- First reduction in a toy's drive: turns the motor's horizontal axis into a vertical one at 3.6:1, then drives the next gear at 3.2:1.
- Datum: its vertical axis, and the top of the boss that it rests on.
- It runs on a fixed 2.0 mm steel pin, greased, at about 2,800 rpm.
- Motor pinion: 10 teeth, module 0.5, shift +0.3, 6.2 mm over its tips. Its axis is radial at height 3.0 mm, and it covers radii from 6 to 11 mm.
- Next gear: 32 teeth, module 0.5, shift −0.3, at 10.5 mm, heights 0.2 to 2.4 mm.
- Above: a 4.6 mm boss round the pin at height 7.75 mm, and a 2.4 mm pad at 7.7 mm, 9.6 mm out, over the motor pinion.
- Room: radius 10.6 mm from height 4.2 mm upward.
- Torque: 6.5 mN m with the motor stalled.

The ratios fix 36 crown teeth and a pinion of 10. Both are moulded as one acetal piece, which runs well on greased steel and needs no press fit between them.

The crown lies above the motor pinion with its teeth pointing down, so the lower pinion is 6.25 mm long to reach the next gear. The disc is 20.7 mm across and 1.35 mm thick.

The crown teeth stand only between radii of 9.0 and 10.2 mm. Their pressure angle is 20 degrees at the inner end and 34 at the outer. Further in than about 8.5 mm it would fall to zero, and further out the teeth grow pointed.

Stalled, the mesh carries 6.5 / 9.6 = 0.68 N and lifts the disc with about 0.36 N, as the pressure angle there is 28 degrees. The pad above takes that after 0.1 mm. The bore is 2.15 mm. The gate lies in a 0.5 mm deep well, between the faces that touch boss and pad.

CAD program (CadQuery, mm):

```python
"""Crown gear. Its z counts from the floor that the toy stands on; the top of the boss that it rests on, the brief's height 0, is at z = 42.2."""

import math
import cadquery as cq

PIN_RUN = 2.15
BORE_LEAD = 0.2
MODULE, BACKLASH, SHIFT = 0.5, 0.12, 0.3
MOTOR_TEETH = 10
CROWN_TEETH = 36
PINION_TEETH = 10
CROWN_Z = (42.2, 48.45, 49.8)
CROWN_R, CROWN_TOOTH_H = (9.0, 9.6, 10.2), 1.05
GATE_R = 5.6
GATE_WELL = (2.4, 0.5)
MOTOR_Z = 45.2


def cos(degrees):
    return math.cos(math.radians(degrees))


def tan(degrees):
    return math.tan(math.radians(degrees))


def both_sides(half):
    """The corners of an outline that is symmetric about x = 0, from those on its right."""
    return (*half, *((-x, z) for x, z in half[::-1] if x))


def involute(angle):
    return math.tan(angle) - angle


def half_tooth(teeth, shift, radius, thinning=BACKLASH / 2):
    """Half the angle that a tooth fills at this radius, in radians."""
    pitch, pressure = MODULE * teeth / 2, math.radians(20)
    thickness = MODULE * (math.pi / 2 + 2 * shift * math.tan(pressure)) - thinning
    return thickness / (2 * pitch) + involute(pressure) - involute(math.acos(min(pitch * math.cos(pressure) / radius, 1)))


def flank(teeth, shift):
    """Root, foot, middle and tip of a flank as (radius, half angle)."""
    pitch = MODULE * teeth / 2
    root, tip = pitch + MODULE * (shift - 1.2), pitch + MODULE * (shift + (0.9 if shift > 0 else 1))
    foot = max(pitch * cos(20), root + 0.1)
    return [(r, half_tooth(teeth, shift, r)) for r in (root, foot, 0.6 * foot + 0.4 * tip, tip)]


def toothed(teeth, side, z):
    """The outline of a wheel from one flank, at this height."""

    def points(n, s):
        return [(r * math.cos(2 * math.pi * n / teeth + s * a), r * math.sin(2 * math.pi * n / teeth + s * a)) for r, a in side]

    wheel = cq.Workplane("XY", origin=(0, 0, z)).moveTo(*points(-1, 1)[0])
    for k in range(teeth):
        rise, fall = points(k, -1), points(k, 1)
        wheel = (
            wheel.lineTo(*rise[0])
            .lineTo(*rise[1])
            .threePointArc(rise[2], rise[3])
            .lineTo(*fall[3])
            .threePointArc(fall[2], fall[1])
            .lineTo(*fall[0])
        )
    return wheel.close()


def gate_well(face, radius=GATE_R):
    """The well in a face that looks up at this height."""
    d, depth = GATE_WELL
    return cq.Solid.makeCone(d / 2, d / 2 + depth * tan(10), depth, cq.Vector(radius, 0, face - depth))


def crown_tooth():
    """At each radius the crown's tooth is that of a rack which meshes with the motor's pinion."""
    root, sections = CROWN_Z[1], []
    for radius in CROWN_R:
        rolling = radius * MOTOR_TEETH / CROWN_TEETH
        slope = math.tan(math.acos(MODULE * MOTOR_TEETH / 2 * cos(20) / rolling))
        half = math.pi * radius / CROWN_TEETH - rolling * half_tooth(MOTOR_TEETH, SHIFT, rolling) - BACKLASH / 2
        corners = [(half + (z - MOTOR_Z - rolling) * slope, z) for z in (root - CROWN_TOOTH_H, root)]
        sections.append(cq.Wire.makePolygon([cq.Vector(radius, y, z) for y, z in both_sides(corners)], close=True))
    return cq.Solid.makeLoft(sections, True)


foot, step, top = CROWN_Z
pinion = toothed(PINION_TEETH, flank(PINION_TEETH, SHIFT), foot).extrude(step - foot)
disc = cq.Workplane("XY", origin=(0, 0, step)).circle(CROWN_R[-1] + 0.15).extrude(top - step)
tooth = crown_tooth()
crown = cq.Workplane("XY").polarArray(0, 0, 360, CROWN_TEETH).eachpoint(lambda loc: tooth.moved(loc), True)

gear = (
    pinion.union(disc)
    .union(crown)
    .cut(cq.Workplane(obj=gate_well(top)))
    .faces(">Z")
    .workplane(origin=(0, 0, top))
    .hole(PIN_RUN)
)
# the lead-in at the mouth of the bore
gear = gear.edges(cq.selectors.NearestToPointSelector((0, 0, foot))).chamfer(BORE_LEAD)

result = gear
```
